The power feed of a milling machine's table needs an intermediate gear for its slower rate, running at 17 rpm in an oil bath; 300 machines a year use one each. It turns with a layshaft 15.02 mm thick, against a 19 mm shoulder, through a key 5 mm wide and 12 mm long that stands 2 mm out of the shaft; in the same plane it meets a driving pinion of 19 teeth at 56 mm centres and a lead-screw gear of 25 teeth at 62 mm, both module 2, 20 degrees and 12 mm wide. The lead-screw gear slides into mesh from the shoulder's side, an overload clutch limits the pinion to 8 N m in either direction, and at the faster rate the whole torque leaves through the layshaft instead.

The two centre distances settle the tooth count: at module 2, 56 - 19 and 62 - 25 both give 37. The pinion pushes with 8 N m / 19 mm = 421 N, which bends a tooth 12 mm wide with about 421 / (12 x 2 x 0.38) = 46 MPa. C45 bears that without hardening, even though an intermediate gear's teeth are loaded on both flanks. The blank is turned and the teeth are hobbed.

At the faster rate the key passes 8 x 37/19 = 15.6 N m, or 2.1 kN at the shaft's surface. The bore is 15 mm, so the shaft is a light press in it and the gear stays against its shoulder. The keyway is 5.04 mm wide and 2.3 mm deep, which leaves the key free at its top.

On the shoulder's side the tooth tips are bevelled by 1 mm, so that the sliding gear finds the gaps.

The model, in CadQuery:

```python
"""Feed slow gear."""

import math
import cadquery as cq

RUN = 0.04  # goes onto the key's width in the keyway
MODULE = 2
PRESSURE_ANGLE = 20
BACKLASH = 0.14  # comes off each tooth
TOOTH_LEAD = 1  # bevel on the ends of teeth that slide into mesh, at their tips
KEYS = {4: (4, 2.5, 1.8), 5: (5, 3, 2.3), 6: (6, 3.5, 2.8), 8: (7, 4, 3.3)}  # DIN 6885 width: height, depth in shaft, in hub
FEED_SLOW = (37, 25)
FEED_FACE = 12


def polar(radius, angle):
    return radius * math.cos(math.radians(angle)), radius * math.sin(math.radians(angle))


def half_tooth(teeth, radius, module=MODULE):
    """Half the angle that an involute tooth takes at this radius."""
    involute = lambda a: math.tan(a) - a
    pitch, pressure = module * teeth / 2, math.radians(PRESSURE_ANGLE)
    return math.degrees((math.pi * module / 2 - BACKLASH) / (2 * pitch) + involute(pressure) - involute(math.acos(min(1, pitch * math.cos(pressure) / radius))))


def gear_section(teeth, module=MODULE):
    """Involute teeth, the first one on +x."""
    pitch = module * teeth / 2
    root, tip = pitch - 1.25 * module, pitch + module
    foot = max(root + 0.2 * module, pitch * math.cos(math.radians(PRESSURE_ANGLE)))
    spot = lambda k, side, r: polar(r, 360 * k / teeth + side * half_tooth(teeth, r, module))
    section = cq.Workplane("XY").moveTo(*spot(0, -1, root))
    for k in range(teeth):
        if k:
            section = section.lineTo(*spot(k, -1, root))
        section = (
            section.lineTo(*spot(k, -1, foot))
            .threePointArc(spot(k, -1, pitch), spot(k, -1, tip))
            .threePointArc(spot(k, 0, tip), spot(k, 1, tip))
            .threePointArc(spot(k, 1, pitch), spot(k, 1, foot))
            .lineTo(*spot(k, 1, root))
        )
    return section.close()


teeth = FEED_SLOW[0]
face = FEED_FACE
hole = 15
key = 5

wheel = gear_section(teeth).extrude(face)

# the teeth are bevelled on the underside to slide into mesh
foot = MODULE * (teeth - 2) / 2
bevel = (
    cq.Workplane("XZ")
    .polyline([(foot, 0), (foot + 4 * MODULE, 0), (foot + 4 * MODULE, 2 * TOOTH_LEAD)])
    .close()
    .revolve(360, (0, 0, 0), (0, 1, 0))
)
wheel = wheel.cut(bevel)

# keyed bore
bore = cq.Workplane("XY").circle(hole / 2).extrude(face)
keyway = cq.Workplane("XY").box(hole / 2 + KEYS[key][2], key + RUN, face, centered=(False, True, False))
wheel = wheel.cut(bore.union(keyway))

result = wheel
```
